- Role: guide the water through a pool cleaner's axial pump and out at the top, and keep children's fingers off the blades from above (ISO 13857).
- Datum: pump axis, at the top of the motor cover's four bosses; up is positive.
- Bosses: 47 mm radius, on the diagonals, for 4.2 × 13 mm screws.
- Below: the motor's tower, 66.4 mm across, up to 22 mm; a 22.6 mm seal housing up to 37 mm. Water enters from the sides between these and the blades.
- Impeller: tips at 35.2 mm radius, blades from 46 to 57 mm, 2,800 rpm.
- Suction cowl: a collar of 78.8 mm bore, its lower edge at 42.3 mm. A blocked filter can press it down with up to 180 N.
- Rubber outlet lip: bore 74.6 mm, needs a shoulder at 92 mm.
- Flow 14 m³/h or more; 20,000 a year.

Blade clearance decides how well the pump works, so the bore must stay round and stiff: I mould it in PP-GF30 with a wall of about 3 mm. The bore leaves 0.7 to 0.8 mm round the blade tips, and its lower edge flares for the incoming water.

Four hollow legs, 39 mm long, lift the barrel off the bosses and leave the sides open as the intake. The screws sit at the bottom of the legs. A square flange of 82 mm ties the legs together and catches the cowl's collar when suction pulls it down. Twenty short teeth hang from the flange across the intake.

Seven vanes above the blades take the swirl out of the jet. They also carry three rings. The slots between these are 4.3 mm wide at their foot and about 5 mm at the top, and their upper edge stands 35 mm above the blades; the standard asks 20 mm for children. At 92 mm the barrel steps in to 75.6 mm, and the rubber lip stretches on there.

The model, in FreeCAD:

```python
"""Pump duct. Its guide vanes straighten the jet. Three rings leave slots of 5, 35 above the blades, which no child's finger passes (ISO 13857).
Heights here count from the pool floor: the datum, at the top of the motor cover's bosses, is z = 149."""

import math
import FreeCAD as App
import Part
from FreeCAD import Vector

WALL = 3
DRAFT = math.tan(math.radians(0.6))  # on ribs, bosses, bores and hidden walls
CLEAR = 4.6
DUCT_D, DUCT_LOW, DUCT_TOP, DUCT_LEG_R, DUCT_FOOT_Z, VANE_Z = 72, 188, 248, 47, 149, 219
GUARD_RINGS = (17.5, 23.8, 30.1)
OUTLET_Z = 241
UP, DOWN = Vector(0, 0, 1), Vector(0, 0, -1)


def polar(r, angle):
    return r * math.cos(math.radians(angle)), r * math.sin(math.radians(angle))


def taper(at, way, length, d):
    """A round boss or core pin that is d across at its root and thinner toward its tip."""
    return Part.makeCone(d / 2, d / 2 - DRAFT * length, length, Vector(*at), way)


def pin(at, way, length, d):
    return Part.makeCylinder(d / 2, length, Vector(*at), way)


def slab(at, size, high, way=UP):
    """A block, of that size at its root, which tapers toward its tip."""
    wires = []
    for rise, inset in ((0, 0), (high, DRAFT * high)):
        centre = Vector(*at) + way * rise
        x, y = size[0] / 2 - inset, size[1] / 2 - inset
        corners = [centre + Vector(*p) for p in ((-x, -y, 0), (x, -y, 0), (x, y, 0), (-x, y, 0))]
        wires.append(Part.makePolygon(corners + corners[:1]))
    return Part.makeLoft(wires, True, True)


def turned(points):
    """An outline (r, z) revolved about the z axis."""
    outline = [Vector(r, 0, z) for r, z in points]
    face = Part.Face(Part.makePolygon(outline + outline[:1]))
    return face.revolve(Vector(0, 0, 0), UP, 360)


def spun(solid, count):
    """Copies evenly spaced round the z axis."""
    return [solid.rotated(Vector(0, 0, 0), UP, 360 * k / count) for k in range(count)]


DUCT_SCREWS = [polar(DUCT_LEG_R, 45 + 90 * k) for k in range(4)]


def duct_bore():
    r = DUCT_D / 2
    return turned([(0, DUCT_LOW), (r + 2, DUCT_LOW), (r + 0.6, DUCT_LOW + 1.5), (r + 0.05, DUCT_LOW + 5), (r - 0.25, VANE_Z), (0, VANE_Z)])


def duct_wells():
    return [taper((x, y, DUCT_LOW + WALL), DOWN, DUCT_LOW + WALL - DUCT_FOOT_Z - 2.5, 9.8) for x, y in DUCT_SCREWS]


r, high = DUCT_D / 2, DUCT_TOP - VANE_Z

plate = Part.makeBox(82, 82, WALL, Vector(-41, -41, DUCT_LOW))
plate = plate.makeFillet(8, [e for e in plate.Edges if e.BoundBox.ZLength > WALL / 2])

duct = plate.fuse(
    [taper((0, 0, DUCT_LOW + WALL), UP, OUTLET_Z - DUCT_LOW - WALL, DUCT_D + 6.4),
     taper((0, 0, OUTLET_Z), UP, DUCT_TOP - OUTLET_Z, DUCT_D + 3.6)]
    + [taper((x, y, DUCT_LOW), DOWN, DUCT_LOW - DUCT_FOOT_Z, 14.2) for x, y in DUCT_SCREWS]
).removeSplitter()
duct = duct.fuse(spun(slab((r + 3.5, 0, DUCT_LOW), (2.6, 2.2), 16, way=DOWN), 20)).removeSplitter()
duct = duct.cut([duct_bore(), taper((0, 0, DUCT_TOP), DOWN, high, DUCT_D - 0.5 + 2 * DRAFT * high)] + duct_wells())
duct = duct.cut([pin((x, y, DUCT_FOOT_Z), UP, 3, CLEAR) for x, y in DUCT_SCREWS])
duct = duct.fuse(
    [turned([(0, VANE_Z), (12, VANE_Z), (11.7, VANE_Z + 22), (10, VANE_Z + 22), (9.7, VANE_Z + 2.2), (0, VANE_Z + 2.2)]),
     *[turned([(at - 1, VANE_Z), (at + 1, VANE_Z), (at + 0.65, VANE_Z + 22), (at - 0.65, VANE_Z + 22)]) for at in GUARD_RINGS],
     *spun(slab((24, 0, VANE_Z), (26, 2), 22), 7)]
).removeSplitter()

result = duct
Part.show(result)
```
